- Props a corkscrew's head on the bottle's rim for the second pull.
- Datum: head rivet axis and the tool's middle plane; folded, x runs along the lever and y toward the handle.
- It turns on the 3 mm rivet, outside a handle core 4.9 mm thick, with a wave washer in a 0.7 mm gap on each side. The rivet's length is made to suit.
- Its step holds the rivet 60 mm from the rim. Necks: 27 to 30 mm outside.
- A shorter lever shares the rivet. Its walls are 11.9 mm apart inside, from x = 11 to 38, and its back's inner face is at y = -11.4. It swings 13° toward the handle side and needs a stop.
- That lever's tongue, 8 mm wide, comes to rest at y = -11.4, between x = 45 and 47.5.
- A return spring presses the tongue onto its rest. Its hook, of 0.7 mm wire, bears on the lower edges of this lever's arms at y = -4.4, between x = 16 and 19.
- A 9 mm worm folds in between the sides.
- Folded, the sides lie under the handle's scales, which are 13.9 mm wide over both. The scales' lower edge is at y = 0.7 from x = 43 to 54; it rises behind that, and at 37° in front.
- Overall width: at most 16 mm.
- Load: 400 N along the lever. Wine, damp; 100,000 a year.

The lever has to be wide at its foot, yet pass inside another lever and grip a thin core at the rivet. A folded channel with stepped arms does all three. I use 1 mm 420 stainless sheet, blanked, joggled and folded, then hardened for the load.

The channel is 13.9 mm wide. At about x = 38 each side steps in by 1.4 mm, which leaves 0.4 mm of play inside the short lever's walls. Near x = 10 it steps in by another 1.4 mm to the eye, which has a 3.2 mm hole.

The arms' lower edges stop the short lever at 13°. An 8 mm radius leads them into the channel, because the load crowds into that corner.

The foot has a ledge about 7.5 mm deep for the rim, and a toe that stays outside the neck. The back starts at x = 45 and gives the tongue its rest. Sides and back carry a diamond grip 0.15 mm deep.

CAD program (CadQuery, mm):

```python
"""Long lever."""

from math import cos, hypot, radians, sin
import cadquery as cq

SLOT = 2.5  # between the two liners of the handle's core
LINER_T = 1.2
SCALE_T = 4.5
SHEET = 1.0  # both levers
PLAY = 0.1
CORE = SLOT / 2 + LINER_T
MID = CORE + SCALE_T  # half the thickness over scales and levers
WAVE_GAP = 0.7
EYE_Z = CORE + WAVE_GAP  # inner face of the long lever's eyes
WALL_Z = MID - SHEET  # inner face of both channels
ARM_Z = (EYE_Z + WALL_Z) / 2  # inner face of the long lever's arms; the short lever's walls guide them
HEAD_RIVET_D = 3.0
BEND_R = 1.5
LEVER_BACK = -12.4
FOLD_Y, FOLD_Z = LEVER_BACK + SHEET + BEND_R, MID - SHEET - BEND_R  # axis of the fold
EYE_HOLE = HEAD_RIVET_D + 2 * PLAY
ARM_SEAT = (16, -4.4)  # the return spring's hook lies under the arms from here on
LONG_SIDE = [(44.2, FOLD_Y, 0), (40.3, -4, 1), (37, -2.1, 8), (ARM_SEAT[0] + 6, ARM_SEAT[1], 10), (-4, ARM_SEAT[1], 4), (-4, 4.4, 3.8), (12, 2.7, 20),
             (37.2, 2.7, 2), (39.7, 1.5, 3), (44.5, -0.6, 12), (60, -0.3, 1), (58.6, -7.7, 0.8), (63, FOLD_Y, 0)]
LONG_BACK, LONG_JOGGLES = (45, 66), [(8, EYE_Z), (12.5, ARM_Z), (37.8, ARM_Z), (39.8, WALL_Z)]
DIAMOND, GROOVE_W, GROOVE_DEPTH = (1.4, 2.0), 0.3, 0.15
GRIP_Y, GRIP_Z = FOLD_Y + 0.2, FOLD_Z - 0.2  # the fields end short of the fold
LONG_GRIP = [(45.2, GRIP_Y, 0.6), (40.6, -2.9, 1.5), (40.9, -0.5, 1), (45.5, -1.6, 10), (58.6, -1.3, 0.6), (57.6, -8, 0.8), (61, GRIP_Y, 0.3)]
LONG_BACK_GRIP = [(46.2, -GRIP_Z, 1), (46.2, GRIP_Z, 1), (64, GRIP_Z, 1), (64, -GRIP_Z, 1)]


def outline(corners):
    """A sketch with these rounded corners."""
    sketch = cq.Sketch().polygon([(x, y) for x, y, _ in [*corners, corners[0]]])
    for x, y, r in corners:
        if r:
            sketch = sketch.vertices(cq.NearestToPointSelector((x, y, 0))).fillet(r).reset()
    return sketch


def rims(corners, width):
    """The inner and the outer edge of a band of this width along an outline."""
    middle = outline(corners).faces().val().outerWire()
    wires = [middle.offset2D(d)[0] for d in (-width / 2, width / 2)]
    return sorted(wires, key=lambda wire: cq.Face.makeFromWires(wire).Area())


def strip(joggles):
    """The section of a lever's side, from its hole out to the channel."""
    line = [(x, z + SHEET / 2, BEND_R + SHEET / 2) for x, z in joggles]
    # the band closes far outside the lever
    inner, outer = rims([(-10, line[0][1], 0), *line, (70, line[-1][1], 0), (70, 20, 0), (-10, 20, 0)], SHEET)
    return cq.Sketch().face(outer).face(inner, mode="s")


def grip(border):
    """The grooves of a diamond field, cut down from the XY plane: its border and the lattice."""
    inner, outer = rims(border, GROOVE_W)
    box, (dx, dy) = outer.BoundingBox(), DIAMOND
    nx, ny = int(box.xlen / dx) + 2, int(box.ylen / dy) + 2
    centres = [(box.center.x + i * dx / 2, box.center.y + j * dy / 2)
               for i in range(-nx, nx + 1) for j in range(-ny, ny + 1) if (i + j) % 2]
    size = 1 - GROOVE_W * hypot(dx, dy) / (dx * dy)  # what the grooves leave of a diamond
    a, b = size * dx / 2, size * dy / 2
    lands = (
        cq.Sketch()
        .face(inner)
        .push(centres)
        .polygon([(a, 0), (0, b), (-a, 0), (0, -b), (a, 0)], mode="i")
        .reset()
    )
    field = cq.Face.makeFromWires(outer, [land.outerWire() for land in lands.faces().vals() if land.Area() > 0.03])
    return cq.Workplane(obj=cq.Solid.extrudeLinear(field, cq.Vector(0, 0, -GROOVE_DEPTH)))


def channel(side, back, joggles, hole):
    """A lever's two joggled sides, folded up from its back."""
    profile = cq.Workplane("XY").placeSketch(outline(side).circle(hole / 2, mode="s")).extrude(MID + 1)
    half = cq.Workplane("XZ").placeSketch(strip(joggles)).extrude(-LEVER_BACK, both=True).intersect(profile)

    sections = []
    for k in range(7):
        front, rear = [a[0] + (b - a[0]) * k / 6 for a, b in zip((side[0], side[-1]), back)]
        c, s = cos(radians(15 * k)), sin(radians(15 * k))
        near, far = BEND_R / 2, BEND_R / 2 + SHEET + BEND_R
        sections.append(cq.Wire.makePolygon(
            [cq.Vector(x, FOLD_Y - r * s, FOLD_Z + r * c)
             for x, r in ((front, near), (rear, near), (rear, far), (front, far))],
            close=True,
        ))
    fold = (
        cq.Workplane("YZ", origin=(0, FOLD_Y, FOLD_Z))
        .circle(BEND_R + SHEET)
        .circle(BEND_R)
        .extrude(back[1] + 1)
        .intersect(cq.Workplane(obj=cq.Solid.makeLoft(sections)))
    )

    web = cq.Workplane("XY", origin=(back[0], LEVER_BACK, 0)).box(back[1] - back[0], SHEET, FOLD_Z, centered=False)
    half = half.union(fold).union(web)
    return half.union(half.mirror("XY"))


side_grooves = grip(LONG_GRIP).translate((0, 0, MID))
back_grooves = grip(LONG_BACK_GRIP).rotate((0, 0, 0), (1, 0, 0), 90).translate((0, LEVER_BACK, 0))

lever = (
    channel(LONG_SIDE, LONG_BACK, LONG_JOGGLES, EYE_HOLE)
    .cut(side_grooves)
    .cut(side_grooves.mirror("XY"))
    .cut(back_grooves)
)

result = lever
```
